This part stands still on a GL45 solvent bottle, carrying six fittings, while the cap's collar turns round it.

Heights run up from the face that lands on the glass. The neck's bore is 30 mm. A 32 × 2.5 mm FKM O-ring seals on the rim at 35.5 mm mean diameter. The part enters the collar from below, through 42.75 mm thread crests and a 42.6 mm bore. The collar's lip, 40.1 mm in bore, lies from 5.5 to 7.5 mm when it lifts the part; closing, it presses down with 420 N.

Each 1/4-28 fitting has a 9.8 mm head, 5.6 mm of engaged thread and a flat 5.15 mm nose 2.8 mm beyond it, pushing 200 N. Tubes are up to 3.18 mm; plugs have a 3.3 mm pilot. Air must replace 20 ml/min of solvent: methanol, acetonitrile or hexane. Autoclaved at 121 °C. We need 10,000 a year.

PTFE bears the solvents and lets the collar slide. It can't be injection moulded, so the disc is turned from rod, then milled and tapped.

- The 42.2 mm flange passes the thread crests. Its top at 5.25 mm leaves the lip 0.25 mm of play.
- A 40.8 mm bead catches the lip by 0.35 mm a side; a ramp above it eases the snap.
- The O-ring groove is 2 mm deep, for about 19% squeeze, and 3.4 mm wide, for swelling. Six nibs narrow it to 2.3 mm and hold the ring.
- Ports on a 24.5 mm circle leave about 2.5 mm between heads and keep the 3.4 mm passages inside the neck.
- Port floors are 8.4 mm down, the thread 7 mm, which leaves room for the tap's tip. A fitting's nose presses the floor with 200/10.6 ≈ 19 MPa, so it beds in and fittings need retightening.
- A central 1 mm vent admits air; its 2.5 mm lower bore drains condensate.

CAD program (OpenSCAD, mm):

```openscad
// Insert. The collar's lip snaps over the bead and runs on the flange; the O-ring lies in the underside.

$fn = 96;
eps = 0.01;

COLLAR_H = 25.5;
LIP_Z = 23.5;
INSERT_D = 39.8;
INSERT_EDGE = 0.5;
INSERT_Z = 18;  // the underside, which lands on the bottle's rim; like COLLAR_H and LIP_Z it is measured from the collar's lower edge, but the part is drawn with its underside at z = 0
INSERT_H = 11.8;
FLANGE_D = 42.2;  // the flange passes the crests of the GL45 thread
END_PLAY = 0.25;
FLANGE_H = LIP_Z - END_PLAY - INSERT_Z;
BEAD_D = 40.8;
BEAD_Z = COLLAR_H - INSERT_Z;
BEAD_LAND = 0.6;
BEAD_H = 1.5;
GROOVE_D = 33;  // the ring is stretched 3%, squeezed 19% by the bottle, and has room to swell
GROOVE_W = 3.4;
GROOVE_H = 2;
NIBS = 6;  // they pinch the cord, and the harder if it swells
NIB_GAP = 2.3;
NIB_R = 1.5;
NIB_BLEND = 1.2;
VENT_D = 1;
DRAIN_D = 2.5;
DRAIN_H = 7;
PORTS = 6;
PORT_CIRCLE = 24.5;
PORT_START = 50;
UNF_D = 6.35;
TAP_DRILL = 5.4;
PORT_DEPTH = 8.4;
PASSAGE_D = 3.4;
LEAD_IN = 0.1;  // the lead-in takes up the ferrule's play in the port
TAP_DEPTH = 7;  // the tap needs 1.5 pitches under its tip, where a thread mill would run on to the floor
BREAK = 0.2;

// The O-ring's groove, with nibs on its outer wall.
module groove_outline() {
    difference() {
        offset(r = NIB_BLEND) offset(delta = -NIB_BLEND)
            difference() {
                circle(GROOVE_D / 2 + GROOVE_W);
                for (i = [0 : NIBS - 1])
                    rotate(i * 360 / NIBS)
                        translate([GROOVE_D / 2 + NIB_GAP + NIB_R, 0])
                            circle(NIB_R);
            }
        circle(GROOVE_D / 2);
    }
}

// The flange, the bead and the rounded top edge, turned in one piece.
module body() {
    r = INSERT_D / 2;
    rotate_extrude()
        polygon(concat(
            [
                [0, 0],
                [FLANGE_D / 2 - BREAK, 0],
                [FLANGE_D / 2, BREAK],
                [FLANGE_D / 2, FLANGE_H],
                [r, FLANGE_H],
                [r, BEAD_Z],
                [BEAD_D / 2, BEAD_Z],
                [BEAD_D / 2, BEAD_Z + BEAD_LAND],
                [r, BEAD_Z + BEAD_H]
            ],
            [for (a = [0 : 7.5 : 90])
                [r - INSERT_EDGE + INSERT_EDGE * cos(a), INSERT_H - INSERT_EDGE + INSERT_EDGE * sin(a)]],
            [[0, INSERT_H]]
        ));
}

// A threaded port with its passage, sunk from z = 0.
module port() {
    rotate_extrude()
        polygon([
            [0, -INSERT_H - eps],
            [PASSAGE_D / 2, -INSERT_H - eps],
            [PASSAGE_D / 2, -PORT_DEPTH - LEAD_IN],
            [PASSAGE_D / 2 + LEAD_IN, -PORT_DEPTH],
            [TAP_DRILL / 2, -PORT_DEPTH],
            [TAP_DRILL / 2, -TAP_DEPTH],
            [UNF_D / 2, -TAP_DEPTH],
            [UNF_D / 2, -BREAK],
            [UNF_D / 2 + BREAK + eps, eps],
            [0, eps]
        ]);
}

difference() {
    body();

    translate([0, 0, -eps])
        linear_extrude(GROOVE_H + eps)
            groove_outline();

    for (i = [0 : PORTS - 1])
        rotate(PORT_START + i * 360 / PORTS)
            translate([PORT_CIRCLE / 2, 0, INSERT_H])
                port();

    // vent and drain
    translate([0, 0, -eps]) {
        cylinder(d = VENT_D, h = INSERT_H + 2 * eps);
        cylinder(d = DRAIN_D, h = DRAIN_H + eps);
    }
}
```
